Two motor leads, each 1.3 mm across, cross a greased gear room and must be kept off the gears, in 5,000 gearboxes a year. Measured from the motor's face, they pass a 5.6 mm square window in a plate from 0 to 3.75 mm, and another in a partition from 31.25 to 33.25 mm, which is 8.2 mm wide from its edge away from the gears to 1.7 mm past its centre. The leads come with their plug fitted, which fills most of the window as it passes; a gear's rim runs 2.2 mm from the windows' common centreline, between 22 and 24.5 mm.

The plug has to pass the windows first, so a closed sleeve cannot go on afterwards. I make an open channel that slips over the leads from the side, moulded in PA6, which bears the grease.

The channel is 3 mm wide inside, for two leads side by side. Its back is 1.2 mm thick and faces the gears. The outer face lies 1.6 mm from the centreline, which leaves 0.6 mm to the passing rim.

It needs no fastener. The foot, 5.4 mm wide, fills the plate's window, and a block behind the channel fills the gap on the gears' side. Above the plate the back widens to 6.2 mm and then to 9.2, so it cannot slip through. At the partition it steps down to an 8 mm tongue with bevelled corners, which finds its slot as the housing closes. The shoulders keep it captive with 0.2 mm of play.

CAD program (build123d, mm):

```python
"""Wire grommet. Z runs along the leads, from 0.75 mm above the motor's face; X runs from the windows' centreline, away from the gears."""

from build123d import *

JOINT = 0.75
BEVEL = 0.8
PIN_BOSS_Z = 6
PLATE_FLOOR = 3
PARTITION_Z, PARTITION_END = 30.5, 32.5
WINDOW = 5.6
GROMMET_BACK, GROMMET_OPEN, GROMMET_WALL, GROMMET_PLAY = -1.6, 2.4, 1.2, 0.1
GROMMET_TOP_Z, GROMMET_WAIST, GROMMET_W, GROMMET_TONGUE = PARTITION_END + 1, 6.2, 9.2, 8
MOTOR_Z = -JOINT
start = MOTOR_Z

foot, waist, body, tongue = WINDOW / 2 - GROMMET_PLAY, GROMMET_WAIST / 2, GROMMET_W / 2, GROMMET_TONGUE / 2
shoulder = PARTITION_Z - 2 * GROMMET_PLAY
side = [(foot, start), (foot, PLATE_FLOOR), (waist, PLATE_FLOOR), (waist, PIN_BOSS_Z), (body, PIN_BOSS_Z + 2), (body, shoulder), (tongue, shoulder),
        (tongue, GROMMET_TOP_Z - BEVEL), (tongue - BEVEL, GROMMET_TOP_Z)]
with BuildPart() as grommet:
    with BuildSketch(Plane.YZ.offset(GROMMET_BACK)):
        Polygon(*side, *[(-y, z) for y, z in reversed(side)], align=None)
    extrude(amount=GROMMET_WALL)
    with Locations((GROMMET_BACK, 0, start)):
        with GridLocations(0, 2 * foot - GROMMET_WALL, 1, 2):
            Box(GROMMET_OPEN - GROMMET_BACK, GROMMET_WALL, GROMMET_TOP_Z - start, align=(Align.MIN, Align.CENTER, Align.MIN))
        Box(foot + GROMMET_BACK, 2 * foot, PLATE_FLOOR - start, align=(Align.MAX, Align.CENTER, Align.MIN))  # fills the plate's window

result = grommet.part
```
